A plastic adapter plate has to sit true on a robot's flange, and this small piece does the centring. It also keeps a loose nut from climbing out of the plate.

Call the joint between flange and plate z = 0, with the flange above. The flange has a recess of 31.5 mm H7, 5 mm deep. The plate has a round pocket of 20 mm, 7.5 mm deep. Beside that pocket a nut slot opens at z = 0, from 12.2 to 16.5 mm off the axis and 16.3 mm wide. The nut's top lies at z = −1. A screw's tip comes to 12 mm from the axis, at z = −5.

The plate's own screws carry the working loads. The piece stays in the plate for good and must never hold it off the flange. 200 a year.

Plastic alone would wear and print too loosely for an H7 recess, so a metal ring takes that fit. Turning from 6061-T6 makes both diameters in true line.

The head is 31.47 mm across and 4 mm high. In the 5 mm recess that leaves 1 mm above it, so the plate always lands on its own face. A 0.5 mm lead helps it in.

The stem is 19.8 mm across and 7 mm long, with 0.1 mm all round for adhesive and 0.5 mm free below. It stays 2.1 mm short of the screw's tip.

The head's underside does the second job. It reaches 15.7 mm from the axis, over most of the nut slot's 12.2 to 16.5 mm, so once the ring is bonded in, the nut can't rise out. A 14 mm bore runs through.

The part in build123d (millimetres):

```python
"""Centring ring."""

from build123d import *

LEAD = 0.5
ISO_RECESS_D = 31.5
ISO_RECESS = 5
CENTRING_D = 20
CENTRING_BORE = 14
CENTRING_DEPTH = 7


def outline(points, plane=Plane.XZ):
    """A closed outline; a third number rounds that corner."""
    with BuildSketch(plane) as sketch:
        Polygon(*[p[:2] for p in points], align=None)
        for x, y, radius in (p for p in points if len(p) == 3):
            fillet(sketch.vertices().sort_by_distance((x, y, 0))[0], radius)
    return sketch.sketch


CENTRING_OUTSIDE = [(CENTRING_D / 2 - 0.1 - LEAD, -CENTRING_DEPTH), (CENTRING_D / 2 - 0.1, LEAD - CENTRING_DEPTH), (CENTRING_D / 2 - 0.1, 0), (ISO_RECESS_D / 2 - 0.015, 0)]
CENTRING_NOSE = [(ISO_RECESS_D / 2 - LEAD, ISO_RECESS - 1), (ISO_RECESS_D / 2 - 0.015, ISO_RECESS - 1 - LEAD)]

with BuildPart() as part:
    revolve(outline([(CENTRING_BORE / 2, -CENTRING_DEPTH), *CENTRING_OUTSIDE, *CENTRING_NOSE[::-1], (CENTRING_BORE / 2, ISO_RECESS - 1)]), Axis.Z)

result = part.part
```
